Design the window in the front of a mobile robot's base that lets a dock's infrared beams reach a receiver and hides that receiver from view.

- Datum: the robot's centre on the floor; x across, y forward.
- The ABS cover round it is 2.5 mm thick. Its front face is at y = 166 at 45 mm high, curved to a radius of 326 mm out to x = ±75 and of 111 mm beyond. Its middle leans back by 2 mm over the next 65, where these radii are 215 and 140 mm and meet at x = ±60.
- The opening starts at the cover's lower edge, 45 mm high. It is 182 mm wide there and 7 mm high; its ends lean in 1 in 3, and its top corners have a radius of 2.
- The cover stands on a flat ring, whose top, 45 mm high, closes the opening from below. Beyond each end of the opening the cover is only 3 mm wide outside, and 1 mm at its back, before a corner window begins.
- The outside must lie flush with the cover.
- The receiver's front is at y = 160, within 8 mm of the middle. Its two eyes are at x = ±3.5, 48.5 mm high.
- Use: indoors, wiped with a cloth, no load beyond a finger's push.
- Quantity: 3,000 a year.

It must look dark yet pass infrared, so I use a dark infrared-passing PC, injection moulded to the cover's own curve.

The visible part fills the opening flush. Its edge starts 0.1 mm smaller than the opening and has 0.6 degrees of draft, so it goes in from behind. The draft counts from y = 146, just behind the strip's ends, so the gap at the face grows from under 0.2 mm at the ends to 0.3 mm in the middle. A flange 1.3 mm thick reaches 2.5 mm above the opening and is cemented to the back of the cover with a 0.1 mm bond line. The flange stops the strip from being pushed out forward, and needs no screws in the beam's path. A finger pushes it inward, and there the bond alone holds. 30 N at the opening's mid-height act 4.8 mm below the bond's middle; if 30 mm of its length carry them, its lower edge is pulled with 143 / (30 x 2.5² / 6) + 30 / 75 = 5 MPa. The flange stops about 5 mm short of each end of the opening, to stay clear of the corner windows. A push there has bond on one side only; with 15 mm to carry it, the pull is 143 / (15 x 2.5² / 6) + 30 / 37.5 = 10 MPa. That calls for a structural acrylic adhesive over the whole flange, and for a trial push of 30 N at an end of the first bonded strips.

From the outer skin to the flange's back is 3.9 mm. That puts the back at about y = 162, some 2 mm clear of the receiver. Behind the opening the strip is 3.9 mm thick, but for the last 4 mm at each end, where it is 3.15 mm, and a gate on the 1.3 mm flange would freeze before that section is packed. So the gate is on the back of the thick section, at x = 45, where the dark material hides it and it is out of the beam's path.

The model, in build123d:

```python
"""Front strip. The thin dark window between the corner windows; it passes the dock's infrared beams to the receiver.

The origin is the robot's centre on the floor, but the front is at -y here: the brief's y = 166 is y = -166.
"""

import functools
import math
from build123d import *

WALL = 2.5
DRAFT, LEAST_DRAFT = 1, 0.6
GLUE, FLANGE, FLANGE_T = 0.1, 2.5, 1.3  # inlays: bond line, and the flange behind the shell
PLAN = (170, 115, 330)  # rim from above: half width, corner radius, side radius
SHOULDER_PLAN = (164, 140, 215)
COVER_LOW, COVER_TOP, COVER_INSET, SHOULDER_R = 45, 118, 4, 8
STRIP_W = 182
STRIP_H = 7


def drafted(sketch, root, tip, draft=DRAFT):
    """A sketch's faces, at their size at the root and drafted toward the tip."""
    solids = [Solid.extrude_taper(face, (0, 0, abs(tip - root)), draft) for face in sketch.faces()]
    return [(s if tip > root else s.mirror(Plane.XY)).translate((0, 0, root)) for s in solids]


def polygon(*corners):
    face = Face(Wire.make_polygon(corners))
    return face if face.normal_at().Z > 0 else -face


def plan(inset=0, sizes=PLAN):
    """The base from above: four long arcs and four corner arcs."""
    half, corner, side = (v - inset for v in sizes)
    back = side - half
    centre = (math.sqrt(2 * (side - corner) ** 2 - back ** 2) - back) / 2
    meet = Vector(centre + back, centre).normalized() * side - Vector(back, 0)
    tip = centre + corner / math.sqrt(2)
    quarter = [Edge.make_three_point_arc((meet.X, -meet.Y), (half, 0), meet), Edge.make_three_point_arc(meet, (tip, tip), (meet.Y, meet.X))]
    return Face(Wire([edge.rotate(Axis.Z, 90 * k) for k in range(4) for edge in quarter]))


@functools.cache
def base_wall(depth=0):
    """The base cover up to its shoulder: squarish at the rim, nearly round above."""
    rows = [(plan(COVER_INSET + depth), COVER_LOW), (plan(depth, SHOULDER_PLAN), COVER_TOP - SHOULDER_R)]
    return Solid.make_loft([Pos(0, 0, z) * face.outer_wire() for face, z in rows], ruled=True)


def outward(outline, angle=0, reach=230):
    """An outline in (x, z), drawn out from the axis straight ahead and turned about it."""
    return [Solid.extrude(Plane.XZ.offset(20) * face, (0, -reach, 0)).rotate(Axis.Z, angle) for face in outline.faces()]


def tapered(outline, root, reach=40):
    """An outline in (x, z), at its size so far ahead of the axis, and drawn on from there with draft."""
    return [Plane.XZ.location * solid for solid in drafted(outline, root, root + reach, LEAST_DRAFT)]


def base_notch(width, height, r, more=0, foot=1):
    """A window that is open toward the base cover's lower edge."""
    low, high = ((width / 2 + more - z / 3, COVER_LOW + z) for z in (-foot, height + more))
    with BuildSketch() as sketch:
        add(polygon((-low[0], low[1]), low, high, (-high[0], high[1])))
        fillet(sketch.vertices().group_by(Axis.Y)[-1], r + more)
    return sketch.sketch


STRIP = (STRIP_W, STRIP_H, 2)
body = base_wall
window = tapered(base_notch(*STRIP, -GLUE, -GLUE), 146)
flange = outward(base_notch(STRIP_W - 14, STRIP_H, 2, FLANGE, -GLUE))

with BuildPart() as lens:
    add(window)
    add(body(0), mode=Mode.INTERSECT)
    add(body(WALL + FLANGE_T / 2), mode=Mode.SUBTRACT)
    with BuildPart():
        add(flange)
        add(body(WALL + GLUE), mode=Mode.INTERSECT)
        add(body(WALL + GLUE + FLANGE_T), mode=Mode.SUBTRACT)

result = lens.part
```
